Body of a hand corn sheller for damp barns, 4,000 a year. Millimetres from the shaft axis: x right, z up; y back from the wheel's front. Rail top z −130, two M8 bolts at x ±41, y 58; grain falls behind y 86. Two 6202 bearings (35 × 11), outer faces at y 19 and 78. A 176 disc turns at y 88–101.5. The fixed half of the feed cup ends at y 119, centred on x 20, 84 wide at z 153. The cob cover meets y 107 with M6 bolts at x, z −39, 108; −96, 63; −74, −87; cobs leave left, z −66 to 40. The pressure plate's 8 mm hinge pins stand at x 120, y 127, knuckles at z −11.5 and 124; it shuts at y 127 round an M8 square-necked bolt at x 80, z 100, which swings 8.5° hingeward. Ears push the disc forward with 160 N.

Bearings, hinge and stop must keep their places relative to each other, so dish, half cup, arms, post and foot are one sand casting in grey iron, powder coated against damp. The dish's skirt and the cup have walls of about 4.5 mm.

The 46 mm boss leaves 5.5 mm round the bearing seats. Both seats are bored on one axis, with two grooves for snap rings between the bearings to take the thrust; the rings leave 0.3 mm of float.

The post is 9 mm thick at the top and thickens toward the foot, with a 9 mm rib in front. The foot, 134 by 57 mm, is notched back to y 86 for the grain.

A 9.5 mm cast square pocket keeps the bolt from turning. Behind it the boss is bored 13 mm, set 2 mm toward the hinge, which gives the shank 4.5 mm to swing on that side. This leaves only about 3 mm of wall at the boss's end.

The part in CadQuery (millimetres):

```python
"""Frame."""

import cadquery as cq
from math import atan2, cos, degrees, hypot, radians, sin, tan

AXIS_Z = 130  # shaft above the bench
SHELL = 4.5
DRAFT = 2
BLEND = 2.5
BOSS_D, BOSS_Y = 46, (19, 78)
BEARING_D = 35
BEARING_W = 11
SEAT_D = BEARING_D + 0.01
SEAT_LEAD = 1
CLIP_D = 37
CLIP_T = 1.5
CLIP_GROOVE = 1.6
END_FLOAT = 0.3
CLIP_Y = (BOSS_Y[0] + BEARING_W + END_FLOAT + CLIP_T, BOSS_Y[1] - BEARING_W - CLIP_T)  # the groove walls that take the thrust
FOOT_L, FOOT_Y, FOOT_T = 134, (37, 94), 7.5
NOTCH_W, NOTCH_DEPTH, NOTCH_ANGLE = 76, 8, 55  # lets the kernels fall past the foot
FOOT_HOLES, FOOT_HOLE = [(-41, 58), (41, 58)], 9  # for M8 bench bolts
POST_W, POST_Y, POST_T, RIB_T = 52, 68, 9, 9
POST_ROOT = 13  # the post thickens backward toward the foot
RIB_LINE = [(POST_Y + 1, -28), (55, -126)]  # y, z
WEB_Y, SKIRT_Y, SKIRT_R, SKIRT_TAPER, SKIRT_EDGE = 70, 106, 104, 5, 7.5
SHOULDER_AT, SHOULDER_SPAN, SHOULDER_R = 42, 52, 40  # the skirt swells under the upper arm
ARCH_LINE = [(WEB_Y, 26), (76, 70), (89, 108)]  # y, z: the arch leans back under the cup
ARCH_WALLS = (7.7, 5.5, SHELL)  # at those points: the cross bar carries the whole hood
HOOD_OUTLINE = [(120, -26), (120, 120), (-120, 120), (-120, 12), (-95, 6), (-68, -22), (-68, -66), (-120, -66), (-120, -120), (-34, -120), (-34, -26), (-20, -26), (-20, -10), (56, -10), (68, -26)]
OUTLET = [(WEB_Y + 9, 0), (SKIRT_Y + 1, 0), (SKIRT_Y + 1, 44), (WEB_Y + 14, 20)]  # y, z: the skirt gives way to the cob
WINDOW, WINDOW_R = [(-42, 10), (65, 10), (65, 58), (44, 90), (-30, 90), (-61, 56)], (10, 35)  # lower and upper corners
KEYHOLES, KEYHOLE_D, KEYHOLE_W, KEYHOLE_L = [(-65, 9), (80, 13)], 21, 9, 23
EARS, EAR_R, EAR_Y, EAR_HOLE = [(-39, 108), (-96, 63), (-74, -87)], 10, (96, 107), 6.6
CUP_X, SEAM_Y = 20, 119
CUP = [(87, 42.5, 41.5), (114, 44, 45), (134, 45, 48), (153, 46.5, 52)]  # z, half width, depth
LIP, LIP_H, CUP_SOLE = 2.5, 7.5, (91, 3.5)  # its lower edge over the shaft: height, and fall toward the right
HINGE_X, HINGE_Y, EYE_R, EYE_D = 120, 127, 12, 8.3
ARM_T, ARM_Z, PAD_H = 10.5, (-13, 122), 1.5  # tops of the two arms
LOWER_ARM = [(93, 105), (70, 105), (70, 78), (99, 78), (107, 96)], 52  # corners of the root, slant of the eye's end
UPPER_ARM = [(94, 115), (25, 115), (25, 89), (97, 95)], 38
BOLT_X, BOLT_Y, BOLT_Z = 80, 100, 100
BOLT_NECK = 3
BOLT_POCKET = 9.5
POCKET_DEPTH = 4
STOP_X = BOLT_X + 2
STOP_BORE = 13
BOLT_WEB = [(50, 70), (80, 70), (95, 90), (95, 116), (50, 116)]
WEB_T, GUSSET_Y, GUSSET = 5.5, (97, 110), [(70, 74), (81, 65), (99, 88), (101, 118), (90.5, 118), (90.5, 92)]
STOP_R, STOP_Y, STOP_PAD = 10.5, 127, [(68, 76), (94, 87), (94, 116), (68, 116)]  # the boss round the bolt, on which the plate shuts, and its root
KNUCKLE_R = 8.5


def at_y(y):
    """An upright plane whose normal points to the front."""
    return cq.Workplane("XZ", origin=(0, y, 0))


def polygon(corners):
    """A sketch of a polygon."""
    return cq.Sketch().face(cq.Wire.makePolygon([cq.Vector(*corner) for corner in corners], close=True))


def rounded(corners, radius):
    """A polygon with all its corners rounded."""
    return polygon(corners).vertices().fillet(radius)


def turned(*outline):
    """A solid about the shaft, from an outline of (radius, y)."""
    return cq.Workplane("XY").polyline(outline).close().revolve(360, (0, 0, 0), (0, 1, 0))


def across(*outline):
    """A bar right across the frame, from an outline of (y, z)."""
    return cq.Workplane("YZ", origin=(-2 * AXIS_Z, 0, 0)).polyline(outline).close().extrude(4 * AXIS_Z)


def seams(body, *parts):
    """The edges of the body that none of its parts had before."""
    old = cq.Compound.makeCompound([edge for part in parts for edge in part.edges().vals()])
    return body.edges().filter(lambda edge: cq.Vertex.makeVertex(*edge.positionAt(0.5).toTuple()).distance(old) > 1e-3)


def polar(radius, angle, centre=(0, 0)):
    return centre[0] + radius * cos(radians(angle)), centre[1] + radius * sin(radians(angle))


def skirt_outline(inset=0):
    radius, corner, half = SKIRT_R - inset, SHOULDER_R - inset, SHOULDER_SPAN / 2
    low, high = SHOULDER_AT - half, SHOULDER_AT + half
    centre = polar((radius - corner) / cos(radians(half)), SHOULDER_AT)
    return (
        at_y(SKIRT_Y + inset)
        .moveTo(*polar(radius, high))
        .threePointArc(polar(radius, SHOULDER_AT + 180), polar(radius, low))
        .lineTo(*polar(corner, low, centre))
        .threePointArc(polar(corner, SHOULDER_AT, centre), polar(corner, high, centre))
        .close()
    )


def hood(inset=0):
    """The dish round the disc; with an inset, the room inside it."""
    skirt = skirt_outline(inset).extrude(SKIRT_Y - BOSS_Y[0], taper=SKIRT_TAPER)
    start, middle, end = [(y + wall * inset / SHELL, z) for (y, z), wall in zip(ARCH_LINE, ARCH_WALLS)]
    arch = (
        cq.Workplane("YZ", origin=(-AXIS_Z, 0, 0))
        .moveTo(*start)
        .threePointArc(middle, end)
        .lineTo(HINGE_Y, end[1])
        .lineTo(HINGE_Y, -AXIS_Z)
        .lineTo(start[0], -AXIS_Z)
        .close()
        .extrude(2 * AXIS_Z)
    )
    return seams(skirt.intersect(arch), skirt, arch).fillet(SKIRT_EDGE - inset)


def cup(inset=0):
    """The whole feed cup; with an inset, the room inside it."""
    rows = [
        cq.Wire.makeEllipse(half_width - inset, depth - inset, cq.Vector(CUP_X, SEAM_Y + 2, z), cq.Vector(0, 0, 1), cq.Vector(1, 0, 0))
        for z, half_width, depth in CUP
    ]
    return cq.Workplane(obj=cq.Solid.makeLoft(rows))


def ears(places):
    """The lugs by which frame and cob guide are bolted together."""
    lugs = at_y(EAR_Y[1])
    for x, z in places:
        inward = 1 - (EAR_R - 1) / hypot(x, z)
        lugs = lugs.moveTo(x * inward, z * inward).slot2D(2 * (EAR_R - 1) + 2 * EAR_R, 2 * EAR_R, degrees(atan2(z, x)))
    return lugs.extrude(EAR_Y[1] - EAR_Y[0], taper=DRAFT)


def foot_outline():
    front, back = FOOT_Y
    narrow = FOOT_L / 2 - (back - front) / tan(radians(89))
    notch = NOTCH_W / 2
    notch_end = notch - NOTCH_DEPTH / tan(radians(NOTCH_ANGLE))
    return rounded(
        [
            (-narrow, front),
            (narrow, front),
            (FOOT_L / 2, back),
            (notch, back),
            (notch_end, back - NOTCH_DEPTH),
            (-notch_end, back - NOTCH_DEPTH),
            (-notch, back),
            (-FOOT_L / 2, back),
        ],
        2.5,
    )


def stand():
    """Ribbed post, foot and bearing boss."""
    middle, top = sum(FOOT_Y) / 2, FOOT_T - AXIS_Z
    rise = middle * tan(radians(1))
    foot = (
        cq.Workplane("XY", origin=(0, 0, -AXIS_Z))
        .placeSketch(foot_outline())
        .extrude(2 * FOOT_T)
        .intersect(across((0, -AXIS_Z - FOOT_T), (0, top - rise), (2 * middle, top + rise), (2 * middle, -AXIS_Z - FOOT_T)))
        .faces(">Z")
        .edges()
        .fillet(1.5)
    )

    thin, thick = [RIB_T / 2 + side * POST_Y * tan(radians(3)) for side in (-1, 1)]
    rib = (
        cq.Workplane("XY", origin=(0, 0, -AXIS_Z))
        .polyline([(-thin, 0), (thin, 0), (thick, 2 * POST_Y), (-thick, 2 * POST_Y)])
        .close()
        .extrude(AXIS_Z)
        .intersect(across(*RIB_LINE, (RIB_LINE[0][0], RIB_LINE[-1][1])))
    )

    back = POST_W / 2
    front = back - POST_ROOT / tan(radians(85))
    body = (
        cq.Workplane("XY", origin=(0, 0, 1 - AXIS_Z))
        .polyline([(-front, POST_Y), (front, POST_Y), (back, POST_Y + POST_ROOT), (-back, POST_Y + POST_ROOT)])
        .close()
        .extrude(AXIS_Z - 1)
        .intersect(across((POST_Y - 1, -AXIS_Z), (POST_Y - 1, 0), (POST_Y + POST_T, 0), (POST_Y + POST_ROOT, -AXIS_Z)))
    )
    body = body.edges().filter(lambda edge: edge.Length() > 2 * POST_W).fillet(BLEND)
    body = body.union(rib).edges("|Z").filter(lambda edge: abs(edge.Center().x) < RIB_T).fillet(BLEND)
    body = seams(body.union(foot), body, foot).fillet(BLEND)
    boss = BOSS_D / 2
    return body.union(
        turned((0, BOSS_Y[0]), (boss, BOSS_Y[0]), (boss + 1, WEB_Y - 6), (boss + 2, WEB_Y - 2), (boss + 4.5, WEB_Y + 1), (boss + 4.5, WEB_Y + 3), (boss, BOSS_Y[1]), (0, BOSS_Y[1]))
    )


def fixed_cup():
    """The front half of the feed cup, still solid, with its lip and the upper arm."""
    top, half_width, depth = CUP[-1]
    sole, fall = CUP_SOLE[0], AXIS_Z * tan(radians(CUP_SOLE[1]))
    above_sole = (
        at_y(0)
        .polyline([(-AXIS_Z, sole + fall), (AXIS_Z, sole - fall), (AXIS_Z, top + LIP), (-AXIS_Z, top + LIP)])
        .close()
        .extrude(-2 * SEAM_Y)
    )
    body = (
        cq.Workplane("XY", origin=(CUP_X, SEAM_Y + 2, top + 0.3))
        .ellipse(half_width + LIP, depth + LIP)
        .extrude(-LIP_H)
        .edges("%ELLIPSE")
        .fillet(LIP + 1)
        .union(cup())
        .intersect(across((0, 0), (SEAM_Y, 0), (SEAM_Y, top - 0.5), (0, top - 0.5 - SEAM_Y * sin(radians(1)))))
        .intersect(above_sole)
    )
    arm = hinge_arm(ARM_Z[1], *UPPER_ARM)
    return seams(body.union(arm), body, arm).fillet(BLEND)


def hinge_arm(top, root, slant):
    """An arm from the corners of its root out to the eye, with a pad for the plate's knuckle."""
    tip = [polar(hypot(EYE_R, EYE_R), slant + side * 45, (HINGE_X, HINGE_Y)) for side in (-1, 1)]
    rise = HINGE_Y * tan(radians(1))
    arm = (
        cq.Workplane("XY", origin=(0, 0, top - 2 * ARM_T))
        .placeSketch(rounded([*root, *tip], EYE_R - 1))
        .extrude(3 * ARM_T)
        .intersect(across((0, top - ARM_T + rise), (0, top - rise), (2 * HINGE_Y, top + rise), (2 * HINGE_Y, top - ARM_T - rise)))
        .faces(">Z or <Z")
        .edges()
        .fillet(2.5)
    )
    pad = cq.Workplane("XY", origin=(HINGE_X, HINGE_Y, top - PAD_H)).circle(KNUCKLE_R).extrude(2 * PAD_H)
    return arm.union(pad)


def frame_casting():
    outline = at_y(SKIRT_Y + 1).placeSketch(rounded(HOOD_OUTLINE, 4)).extrude(SKIRT_Y - WEB_Y + 2, taper=1)
    outlet = cq.Workplane("YZ", origin=(-SKIRT_R - 1, 0, 0)).polyline(OUTLET).close().extrude(SKIRT_R / 3)
    body = hood().intersect(outline).cut(outlet).union(ears(EARS))

    arm = hinge_arm(ARM_Z[0], *LOWER_ARM)
    body = (
        seams(body.union(arm), body, arm)
        .filter(lambda edge: edge.positionAt(0.5).y < SKIRT_Y - 1 and edge.positionAt(0.5).z > ARM_Z[0] - ARM_T + 3)
        .fillet(BLEND)
    )

    bolt_web = at_y(BOLT_Y + WEB_T).polyline(BOLT_WEB).close().extrude(WEB_T)
    gusset = (
        at_y(GUSSET_Y[1])
        .placeSketch(rounded(GUSSET, 4))
        .extrude(GUSSET_Y[1] - GUSSET_Y[0], taper=DRAFT)
        .faces("<Y")
        .edges()
        .fillet(BLEND)
    )
    stop = at_y(BOLT_Y + 1).center(STOP_X, BOLT_Z).circle(STOP_R).extrude(BOLT_Y + 1 - STOP_Y, taper=DRAFT)
    stop_pad = at_y(BOLT_Y + 1).polyline(STOP_PAD).close().extrude(BOLT_Y + 1 - GUSSET_Y[1], taper=DRAFT)
    pocket = at_y(BOLT_Y).center(BOLT_X, BOLT_Z).rect(BOLT_POCKET, BOLT_POCKET).extrude(-POCKET_DEPTH, taper=DRAFT)
    body = body.union(bolt_web).union(gusset).union(stop).union(stop_pad).cut(pocket).cut(hood(SHELL))

    window = (
        polygon(WINDOW)
        .vertices("<Y")
        .fillet(WINDOW_R[0])
        .reset()
        .vertices(cq.selectors.BoxSelector((-100, 50, -1), (100, 100, 1)))
        .fillet(WINDOW_R[1])
    )
    half = KEYHOLE_W / 2
    slots = [rounded([(x - half, z - KEYHOLE_L), (x + half, z - KEYHOLE_L), (x + half, z), (x - half, z)], 3) for x, z in KEYHOLES]
    body = (
        body.cut(at_y(WEB_Y - 1).placeSketch(window, *slots).extrude(-22, taper=DRAFT))
        .cut(at_y(WEB_Y - 1).pushPoints(KEYHOLES).circle(KEYHOLE_D / 2).extrude(-22, taper=DRAFT))
    )

    z, half_width, depth = CUP[0]
    throat = cq.Workplane("XY", origin=(CUP_X, SEAM_Y + 2, z)).ellipse(half_width - SHELL, depth - SHELL).extrude(-20)
    return body.union(stand()).union(fixed_cup()).cut(cup(SHELL)).cut(throat)


seat = SEAT_D / 2
bore = turned(
    (0, BOSS_Y[0] - SEAT_LEAD),
    (seat + 2 * SEAT_LEAD, BOSS_Y[0] - SEAT_LEAD),
    (seat, BOSS_Y[0] + SEAT_LEAD),
    (seat, BOSS_Y[1] - SEAT_LEAD),
    (seat + 2 * SEAT_LEAD, BOSS_Y[1] + SEAT_LEAD),
    (0, BOSS_Y[1] + SEAT_LEAD),
)
frame = frame_casting().cut(bore)
for y in (CLIP_Y[0], CLIP_Y[1] + CLIP_GROOVE):
    frame = frame.cut(at_y(y).circle(CLIP_D / 2).extrude(CLIP_GROOVE))

ear_holes = at_y(STOP_Y).pushPoints(EARS).circle(EAR_HOLE / 2).extrude(STOP_Y - EAR_Y[0])
stop_bore = at_y(STOP_Y).center(STOP_X, BOLT_Z).circle(STOP_BORE / 2).extrude(STOP_Y - BOLT_Y - BOLT_NECK)
hinge_hole = cq.Workplane("XY", origin=(HINGE_X, HINGE_Y, -AXIS_Z)).circle(EYE_D / 2).extrude(3 * AXIS_Z)
foot_holes = cq.Workplane("XY", origin=(0, 0, -AXIS_Z - 1.5 * FOOT_T)).pushPoints(FOOT_HOLES).circle(FOOT_HOLE / 2).extrude(3 * FOOT_T)

result = frame.cut(ear_holes).cut(stop_bore).cut(hinge_hole).cut(foot_holes)
```
